- Carries one motor of a quadcopter out from the body, with three motor leads hidden inside. The leads' plugs, 4.8 mm across, pass one at a time.
- Datum: motor axis, distances inward. The motor pod has a 16.05 mm socket from 38 back to a shoulder at 18. Body clamps with 16 mm seats, each 6 wide, are centred at 137 and 163.
- An M2.5 bolt crosses the pod horizontally at 29. A 2 mm pin enters from below at 163. Together they must hold the motor upright.
- About 90 g hangs at the motor axis. Thrust is 10 N upward; a hard landing gives 30 N downward.
- The rotor turns at 100 to 109 Hz in hover and 158 Hz at most. The arm must not resonate in hover.
- 800 a year. The workshop does not cut fibre laminate.

Vibration sets the section. With a 1 mm wall, 16 mm tube in 6061 has 1,331 mm⁴, so over the 134 mm to the first clamp face it gives 115 N/mm. With the motor and part of its own mass, that is about 176 Hz on rigid clamps. Real clamps give a little, so a resonance near full speed is possible and must be checked, but hover is clear. The landing load makes only 30 x 134 / 166 = 24 MPa.

Drawn tube is sawn to 151 mm, from the pod's shoulder to 3 mm beyond the inner clamp, and anodised. The 14 mm bore passes the plugs.

A 2.7 mm cross hole and a 2.1 mm hole in the underside are drilled in one jig. Their angle to each other is what sets the motor upright. The lower hole goes through one wall only.

The model, in CadQuery:

```python
"""Arm tube."""

import cadquery as cq

TUBE_D = 16
TUBE_WALL = 1
TUBE_FROM, TUBE_TO = 18, 169
CLAMPS_AT = (137, 163)
BOLT_AT = 29
BOLT_HOLE = 2.7
PIN_HOLE = 2.1

tube = (
    cq.Workplane("YZ")
    .workplane(offset=TUBE_FROM)
    .circle(TUBE_D / 2)
    .circle(TUBE_D / 2 - TUBE_WALL)
    .extrude(TUBE_TO - TUBE_FROM)
)
bolt_hole = (
    cq.Workplane("XZ", origin=(BOLT_AT, 0, 0))
    .circle(BOLT_HOLE / 2)
    .extrude(TUBE_D, both=True)
)
pin_hole = (
    cq.Workplane("XY", origin=(CLAMPS_AT[1], 0, 0))
    .circle(PIN_HOLE / 2)
    .extrude(-TUBE_D)
)

result = tube.cut(bolt_hole).cut(pin_hole)
```
